This piece closes the front of a 142 mm square servo motor and bolts it to the machine. Distances z run rearward from the mounting face.

1. Machine: pilot 130 x 3.5 mm, four 11 mm holes on a 165 mm circle at 45°.
2. Motor tube: face at z = 19, bore 126 mm, four M8 threads on a 147.5 mm circle from 57° at every 90°, and a 4 mm dowel on that circle at 123°, standing out 4 mm.
3. A 6207 bearing (72 mm outside) at z = 16 to 33, free to slide but not to creep. A wave washer 3 mm high loads it from the front with 300 N.
4. A 35 x 47 x 7 mm shaft seal, changeable from the front. A coupling turns at z = 0.
5. Loads: 1,780 N across the bearing, 86 N m about the axis.
6. Windings begin at z = 38.7.
7. IP65, 400 a year.

The flange needs a stiff bearing hub, accurate seats and a modest pattern cost. I sand cast it in A356, then turn both sides and mill and drill it.

The plate is 142 mm square and 19 mm thick. A rear spigot 7 mm long centres it in the tube and carries an O-ring groove. The hub is 85 mm across and ends at z = 35, which leaves 6.5 mm of wall round the bearing. A groove at the middle of the bearing seat takes an O-ring that grips the sliding outer ring.

The seal's seat opens to the front, in a nose that stops 1.5 mm behind the mounting face, so the coupling clears it. The M8 heads sink 9 mm into the front face and so stay below the machine's joint; about 6 mm of metal remains between each counterbore and its mounting hole.

A ring recess in front and six drafted pockets behind take out the thick metal. Ribs 5 mm thick tie the hub to the spigot.

The model, in CadQuery:

```python
"""Front flange."""

import math
import cadquery as cq

FRAME = 142
CORNER_R = 10
MOUNT_PCD, MOUNT_HOLE = 165, 11
PILOT_D, PILOT_H = 130, 3.5  # IEC 60072 FF165, j6
TIE_PCD, TIE_ANGLE = 147.5, 57  # the flange's M8 screws stand in a pinwheel, one beside each mounting hole
TIE_CLEAR, TIE_CBORE, TIE_CBORE_H = 9, 14, 9
DOWEL_L = 12
DOWEL_IN = 8
DOWEL_CLEAR = 4.2
SPIGOT_BORE, SPIGOT_H, SPIGOT_PLAY = 126, 7, 0.06
GLAND_W = 2.7
GLAND_H = 1.55
GLAND_AT = 2
LEAD_IN = 0.5
POCKET_DRAFT = 2
CAST_R = 3
FLANGE_T, FLANGE_EDGE = 19, 0.8
RECESS_D, RECESS_FLOOR_D, RECESS_X = 100, 93, 5
NOSE_D, NOSE_FOOT_D, NOSE_R = 75, 79, 2
NOSE_X = 1.5  # a hub that is seated on the shaft's shoulder turns clear of the nose
SEAL_OD, SEAL_W, SEAL_X = 47, 7, 4  # DIN 3760 35 x 47 x 7
SEAL_STOP_D = 41
WAVE_X = 13
WAVE_H = 3
FRONT_BEARING = (35, 72, 17)
FRONT_BEARING_X = WAVE_X + WAVE_H
BEARING_PLAY = 0.015
CREEP_RING_X = FRONT_BEARING_X + FRONT_BEARING[2] / 2  # an O-ring keeps the floating outer ring from creeping in the hot flange
FLANGE_HUB_D, FLANGE_HUB_X = 85, 35
FLANGE_POCKET_R, FLANGE_WEB_X, FLANGE_RIBS, FLANGE_RIB_T = (44.5, 57.5), 12, 6, 5
SPOT_D, SPOT_H = 6, 1.8  # drill spot in the middle of the plate's +x edge


def polar(r, angle):
    return (r * math.cos(math.radians(angle)), r * math.sin(math.radians(angle)))


def circle_of(pcd, count, start=0):
    return [polar(pcd / 2, start + 360 * i / count) for i in range(count)]


MOUNT_HOLES = circle_of(MOUNT_PCD, 4, 45)
TIE_HOLES = circle_of(TIE_PCD, 4, TIE_ANGLE)
DOWEL_AT = polar(TIE_PCD / 2, 180 - TIE_ANGLE)


def turned(points):
    """Half a section (radius, z), revolved about z."""
    return cq.Workplane("XZ").polyline(points).close().revolve(360, (0, 0, 0), (0, 1, 0))


def spigot(bore, root, way):
    """The outside of a spigot from its root to its tip, with the O-ring gland and the lead-in."""
    r, floor = (bore - SPIGOT_PLAY) / 2, bore / 2 - GLAND_H
    steps = [(r, 0), (r, GLAND_AT), (floor, GLAND_AT), (floor, GLAND_AT + GLAND_W), (r, GLAND_AT + GLAND_W), (r, SPIGOT_H - LEAD_IN), (r - LEAD_IN, SPIGOT_H)]
    return [(radius, root + way * z) for radius, z in steps]


def cast_pockets(radii, ribs, rib_t, first_rib, mouth, floor, run_on):
    """A ring of drafted pockets between ribs. Their sizes hold at the mouth, and they run on past it."""
    grow = run_on * math.tan(math.radians(POCKET_DRAFT))
    plan = (
        cq.Sketch()
        .circle(radii[1] + grow)
        .circle(radii[0] - grow, mode="s")
        .parray(sum(radii) / 2, first_rib, 360, ribs)
        .rect(radii[1] / 2, rib_t - 2 * grow, mode="s")
        .reset()
        .vertices()
        .fillet(CAST_R + 2)
        .reset()
    )
    return (
        cq.Workplane("XY", origin=(0, 0, mouth + run_on))
        .placeSketch(plan)
        .extrude(floor - mouth - run_on, taper=POCKET_DRAFT)
        .edges("<Z")
        .fillet(CAST_R)
    )


def flange_recess():
    """The cast ring recess in the pilot, round the nose that holds the seal."""
    slope = (RECESS_D - RECESS_FLOOR_D) / 2 / (RECESS_X + PILOT_H)
    outline = [(0, -2 * PILOT_H), (RECESS_D / 2 + slope * PILOT_H, -2 * PILOT_H), (RECESS_FLOOR_D / 2, RECESS_X), (NOSE_FOOT_D / 2, RECESS_X), (NOSE_D / 2, NOSE_X), (0, NOSE_X)]
    section = (
        cq.Sketch()
        .polygon([*outline, outline[0]])
        .vertices(">Y")
        .fillet(CAST_R)
        .reset()
        .vertices(cq.selectors.NearestToPointSelector((NOSE_D / 2, NOSE_X, 0)))
        .fillet(NOSE_R)
        .reset()
    )
    return cq.Workplane("XZ").placeSketch(section).revolve(360, (0, 0, 0), (0, 1, 0))


def flange_pockets():
    return cast_pockets(FLANGE_POCKET_R, FLANGE_RIBS, FLANGE_RIB_T, 0, FLANGE_T + SPIGOT_H, FLANGE_WEB_X, 3)


def flange_bores():
    """The seal's seat and the bearing's seat, from the front to the rear."""
    bore, seal = (FRONT_BEARING[1] + BEARING_PLAY) / 2, SEAL_OD / 2
    seal_seat = [(seal + LEAD_IN, NOSE_X), (seal, NOSE_X + LEAD_IN), (seal, SEAL_X + SEAL_W), (SEAL_STOP_D / 2, SEAL_X + SEAL_W)]
    bearing_seat = [(SEAL_STOP_D / 2, WAVE_X), (bore, WAVE_X), (bore, FLANGE_HUB_X - 2 * LEAD_IN), (bore + 2 * LEAD_IN, FLANGE_HUB_X)]
    return seal_seat, bearing_seat


seal_seat, bearing_seat = flange_bores()
flange = (
    cq.Workplane("XY")
    .rect(FRAME, FRAME)
    .extrude(FLANGE_T)
    .edges("|Z")
    .fillet(CORNER_R)
    .faces("<Z")
    .edges()
    .chamfer(FLANGE_EDGE)
)
pilot = turned([(0, 0), (PILOT_D / 2, 0), (PILOT_D / 2, LEAD_IN - PILOT_H), (PILOT_D / 2 - LEAD_IN, -PILOT_H), (0, -PILOT_H)])
hub = [(FLANGE_HUB_D / 2, FLANGE_T + SPIGOT_H), (FLANGE_HUB_D / 2, FLANGE_HUB_X), (0, FLANGE_HUB_X)]
flange = flange.union(pilot).union(turned([(0, FLANGE_T), *spigot(SPIGOT_BORE, FLANGE_T, 1), *hub]))
flange = flange.cut(flange_recess()).cut(flange_pockets())
flange = flange.cut(turned([(0, NOSE_X), *seal_seat, *bearing_seat, (0, FLANGE_HUB_X)]))

creep_ring = cq.Workplane("XY", origin=(0, 0, CREEP_RING_X - GLAND_W / 2)).circle(FRONT_BEARING[1] / 2 + GLAND_H).extrude(GLAND_W)
mount_holes = cq.Workplane("XY").pushPoints(MOUNT_HOLES).circle(MOUNT_HOLE / 2).extrude(FLANGE_T)
tie_holes = cq.Workplane("XY").pushPoints(TIE_HOLES).circle(TIE_CLEAR / 2).extrude(FLANGE_T)
tie_cbores = cq.Workplane("XY").pushPoints(TIE_HOLES).circle(TIE_CBORE / 2).extrude(TIE_CBORE_H)
dowel_hole = cq.Workplane("XY", origin=(*DOWEL_AT, FLANGE_T)).circle(DOWEL_CLEAR / 2).extrude(-(DOWEL_L - DOWEL_IN + 1))
spot = cq.Workplane(obj=cq.Solid.makeCone(0, SPOT_D / 2, SPOT_H, cq.Vector(FRAME / 2 - SPOT_H, 0, FLANGE_T / 2), cq.Vector(1, 0, 0)))

result = flange.cut(creep_ring).cut(mount_holes).cut(tie_holes).cut(tie_cbores).cut(dowel_hole).cut(spot)
```
